At the front of a small air slide, 3,000 a year, two piston rods must drive the moving table through one piece that leaves them free sideways. Heights count from the table's load face: M4 threads in the table's front end sit 41 mm apart at 4.8 mm; the rods, 20 mm apart at 22.5 mm, end in spools with a neck 7.5 mm thick and 4.7 mm long between 10 mm discs, the front one ending 7 mm ahead of the table; a fixed rail, 16 mm wide and 5.5 to 13.5 mm high, with a stopper 16.2 mm wide on its end, reaches 5.3 mm past the table's front when retracted. A tool takes two M5 screws 38 mm apart at 16.5 mm, a snap-in bumper with a 4 mm stem and 3 mm grip sits at 19.5 mm, the station's surface is at 32 mm, and the loads are 158 N from the rods and 4.7 N m.

The piece is a flat plate with cuts from two faces, so it is milled from 6063-T6 bar and hard anodised.

- **Forks:** two slots, 8.2 mm wide and open at the top, let the spools drop in. Their 4.5 mm web leaves 0.2 mm of end play and 0.35 mm to each side, so the rods only push and pull.
- **Thickness:** 8 mm. The front discs lie in 11 mm wide recesses, 1 mm below the face, and a tool can sit flat over them.
- **Window:** 18 x 10 mm, which clears the rail and its stopper by at least 0.9 mm all round.
- **Bumper seat:** a 4 mm hole in a 3 mm web, with room in front for the barb.
- **Plate screws:** counterbored M4, low down because the table is. Thrust and moment pry there with (158 x 17.7 + 4,700) / 4.1 + 158 ≈ 2,000 N, and two M4 screws clamp with about 5,200 N.

The top edge, at 29 mm, passes 3 mm below the station's surface.

The part in build123d (millimetres):

```python
"""End plate. The face toward the body lies at y = 0."""

import math
from build123d import *

BORE_PITCH = 20
BORE_Z = 22.5
BORE_X = (-BORE_PITCH / 2, BORE_PITCH / 2)
PITCH = {2.5: 0.45, 3: 0.5, 4: 0.7, 5: 0.8}
TAP_DRILL = {2.5: 2.05, 3: 2.5, 4: 3.3, 5: 4.2}
CLEAR = {2.5: 2.7, 3: 3.4, 4: 4.5}
MOUTH = {2.5: 2.8, 3: 3.4, 4: 4.5, 5: 5.6}
CHIP_ROOM = 2  # pitches of drilled hole under a blind thread
DRILL_POINT = 140
EDGE = 0.3  # lead-in chamfers
BASE_Z = 32
TABLE_W = 49.6
TABLE_CHAMFER = 2.3
PLATE_T = 8
PLATE_Z0 = 0.5
PLATE_Z1 = 29
PLATE_CORNER = 0.5
PLATE_EDGE = 0.2
FORK_W, FORK_WEB, FORK_SEAT_W = 8.2, 4.5, 11  # open slots for the floating bushings
MARK_X, MARK_DEPTH = -20, 0.7  # V mark on the port side
WINDOW_W, WINDOW_H, WINDOW_Z, WINDOW_R = 18, 10, 9.5, 1.6  # clears the rail's end
TOOL_PITCH, TOOL_Z, TOOL_M = 38, 16.5, 5  # threads for a tool
PLATE_SCREW_PITCH, PLATE_SCREW_Z = 41, 4.8
PLATE_SCREW_SEAT_D = 7.5
PLATE_SCREW_SEAT_DEPTH = 4.5
BUMPER_Z, BUMPER_HOLE, BUMPER_WEB, BUMPER_SEAT_D = 19.5, 4, 3, 6.5
PLATE_SCREW = (4, 10)
SIDES = (-1, 1)


def facing(origin, normal):
    """A place on a face, with z pointing out of the metal."""
    return Location(Plane(origin, z_dir=normal))


def rounded_outline(corners):
    """A closed outline through corners (x, y) or (x, y, radius)."""
    with BuildSketch() as outline:
        with BuildLine():
            Polyline([c[:2] for c in corners], close=True)
        make_face()
        for x, y, radius in (c for c in corners if len(c) == 3):
            fillet(outline.vertices().sort_by_distance((x, y, 0))[0], radius)
    return outline.sketch


def half_section(corners):
    """The outline (radius, z) of a round piece, ready to revolve about Z."""
    return Plane.XZ * rounded_outline(corners)


def point_depth(d):
    return d / 2 / math.tan(math.radians(DRILL_POINT / 2))


def tapped_hole(m, thread, through=None, mouth=None):
    """The room of a countersunk thread below z = 0: blind with its drill point, or drilled through."""
    r, core, top = m / 2, TAP_DRILL[m] / 2, (mouth or MOUTH[m]) / 2
    drilled = through or thread + CHIP_ROOM * PITCH[m]
    tip = drilled if through else drilled + point_depth(2 * core)
    rest = [(core, -thread), (core, -drilled)] if drilled > thread else []
    with BuildPart() as room:
        revolve(half_section([(0, 0), (top, 0), (r, r - top), (r, -thread), *rest, (0, -tip)]), Axis.Z)
    return room.part


def plate_outline():
    """Corners of the end plate in (x, z), anticlockwise; its lower chamfers carry on the table's."""
    half = TABLE_W / 2
    side = [(half - TABLE_CHAMFER + PLATE_Z0, PLATE_Z0), (half, TABLE_CHAMFER), (half, PLATE_Z1 - PLATE_CORNER), (half - PLATE_CORNER, PLATE_Z1)]
    return side + [(-x, z) for x, z in reversed(side)]


with BuildPart() as plate:
    extrude(Plane.XZ * rounded_outline(plate_outline()), PLATE_T, dir=(0, 1, 0))
    chamfer(plate.faces().filter_by(Axis.Y).edges(), PLATE_EDGE)
    for width, y in ((FORK_W, 0), (FORK_SEAT_W, FORK_WEB)):  # forks for the bushings
        with BuildSketch(Plane.XZ.offset(-y)):
            with Locations([(x, (BORE_Z + BASE_Z) / 2) for x in BORE_X]):
                SlotCenterToCenter(BASE_Z - BORE_Z, width, rotation=90)
        extrude(amount=-PLATE_T, mode=Mode.SUBTRACT)
    mouths = [e for e in plate.edges().filter_by(Axis.Y).group_by(Axis.Z)[-1] if abs(abs(abs(e.center().X) - BORE_PITCH / 2) - FORK_W / 2) < 0.01]
    chamfer(mouths, PLATE_CORNER)
    with BuildSketch(Plane.XZ):
        with Locations((MARK_X, PLATE_Z1)):
            RegularPolygon(MARK_DEPTH, 4)
        with Locations((0, WINDOW_Z)):
            RectangleRounded(WINDOW_W, WINDOW_H, WINDOW_R)
    extrude(amount=-PLATE_T, mode=Mode.SUBTRACT)
    # Front face: broken edges round forks and window, plate screws, tool threads and the bumper's seat
    with BuildSketch(Plane.XZ.offset(-PLATE_T)):
        with Locations([(x, (BORE_Z + BASE_Z) / 2) for x in BORE_X]):
            SlotCenterToCenter(BASE_Z - BORE_Z, FORK_SEAT_W + 2 * PLATE_EDGE, rotation=90)
        with Locations((0, WINDOW_Z)):
            RectangleRounded(WINDOW_W + 2 * PLATE_EDGE, WINDOW_H + 2 * PLATE_EDGE, WINDOW_R + PLATE_EDGE)
    extrude(amount=PLATE_EDGE, taper=45, mode=Mode.SUBTRACT)
    with Locations([facing((s * PLATE_SCREW_PITCH / 2, PLATE_T, PLATE_SCREW_Z), (0, 1, 0)) for s in SIDES]):
        CounterBoreHole(CLEAR[PLATE_SCREW[0]] / 2, PLATE_SCREW_SEAT_D / 2, PLATE_SCREW_SEAT_DEPTH)
        CounterSinkHole(PLATE_SCREW_SEAT_D / 2, PLATE_SCREW_SEAT_D / 2 + PLATE_EDGE, 2 * PLATE_EDGE, 90)
    with Locations([facing((s * TOOL_PITCH / 2, PLATE_T, TOOL_Z), (0, 1, 0)) for s in SIDES]):
        add(tapped_hole(TOOL_M, PLATE_T, PLATE_T), mode=Mode.SUBTRACT)
    with Locations(facing((0, PLATE_T, BUMPER_Z), (0, 1, 0))):
        CounterBoreHole(BUMPER_HOLE / 2, BUMPER_SEAT_D / 2, PLATE_T - BUMPER_WEB)
        CounterSinkHole(BUMPER_SEAT_D / 2, BUMPER_SEAT_D / 2 + EDGE, 2 * EDGE, 90)
    with Locations(facing((0, 0, BUMPER_Z), (0, -1, 0))):
        CounterSinkHole(BUMPER_HOLE / 2, BUMPER_HOLE / 2 + EDGE, BUMPER_WEB, 90)

result = plate.part
```
